This part carries the blades of a robotic mower and spins at 2,800 rpm. Heights z count from the mower's datum, 10 mm above the lawn, and radii from the spindle.

- Spindle hub above: face at z = 40, centring ring 15.6 mm across and 2.5 high, three M4 threads on a 24 mm circle for 10 mm screws.
- Five blades, 35 × 18 × 0.6 mm and 2.5 g each, swing freely on a 70 mm radius. Their eyes lie 10.5 mm from the inner end.
- Each blade turns on an M4 screw with a 6 × 1.2 mm shoulder, which bears at z = 30.9. Its brass insert is 6.4 mm long and needs a 5.6 mm hole.
- Fixed screw heads above reach down to z = 47.
- Torque 0.3 N m, peak 0.45.
- Wet clippings, stones.
- 100,000 a year.

Spinning loads are modest. At 293 rad/s each blade pulls outward with about 17 N, and 0.45 N m puts 12.5 N on each hub screw. Stones matter more, so the disc is moulded in PA6-GF30, which is tough and light.

It is 156 mm across and 3 mm thick, with 4 mm under the hub's screws. The middle stands about 6 mm higher than the rim. That brings the rim down to the blades' plane and makes room underneath for the disc's screws.

Five bosses, 12 mm across and 8 mm high, hold the inserts over their full length. A lip round the edge rises 4 mm above the rim and stiffens it between the bosses.

A blade that strikes something folds under the disc, and only about 3 mm of its inner end then shows past the edge. The mould has two plain halves.

The model, in CadQuery:

```python
"""Disc."""

import math
import cadquery as cq

GROUND = -10  # the lawn, from the mower's datum
WALL = 3
SLIGHT = 0.6  # draft of the bosses
CORNER_R = WALL / 2
CUT_Z = GROUND + 40
DISC_R = 78
BLADES = 5
BLADE_R = 70
BLADE_INSERT = (5.6, 6.4)
DISC_HUB_Z = CUT_Z + 10
DISC_PCD = 24

WEB_T = 4  # the disc's thickness under the hub's screws
DISC_SPIGOT = 7.8
DISC_RIM = CUT_Z + 0.9

top = DISC_HUB_Z
disc = (
    cq.Workplane("XZ")
    .polyline([
        (DISC_SPIGOT + 0.1, top), (38, top), (52, DISC_RIM + WALL), (DISC_R - 2.5, DISC_RIM + WALL),
        (DISC_R - 2.2, DISC_RIM + 7), (DISC_R - 0.3, DISC_RIM + 7), (DISC_R, DISC_RIM), (51, DISC_RIM),
        (37, top - WALL), (19, top - WALL), (17, top - WEB_T), (DISC_SPIGOT + 0.15, top - WEB_T),
    ])
    .close()
    .revolve(360, (0, 0, 0), (0, 1, 0))
    .edges("%CIRCLE")
    .filter(lambda e: abs(e.radius() - (DISC_R - 2.5)) < 0.01)
    .fillet(CORNER_R)
)

# A boss, 12 across at its tip, that widens toward its root.
posts = (
    cq.Workplane("XY", origin=(0, 0, DISC_RIM + 1))
    .polarArray(BLADE_R, 0, 360, BLADES)
    .circle(12 / 2 + 7 * math.tan(math.radians(SLIGHT)))
    .extrude(7, taper=SLIGHT)
)
inserts = (
    cq.Workplane("XY", origin=(0, 0, DISC_RIM))
    .polarArray(BLADE_R, 0, 360, BLADES)
    .circle(BLADE_INSERT[0] / 2)
    .extrude(8)
)
screws = (
    cq.Workplane("XY", origin=(0, 0, top - 5))
    .polarArray(DISC_PCD / 2, 0, 360, 3)
    .circle(4.3 / 2)
    .extrude(6)
)

result = disc.union(posts).cut(inserts).cut(screws)
```
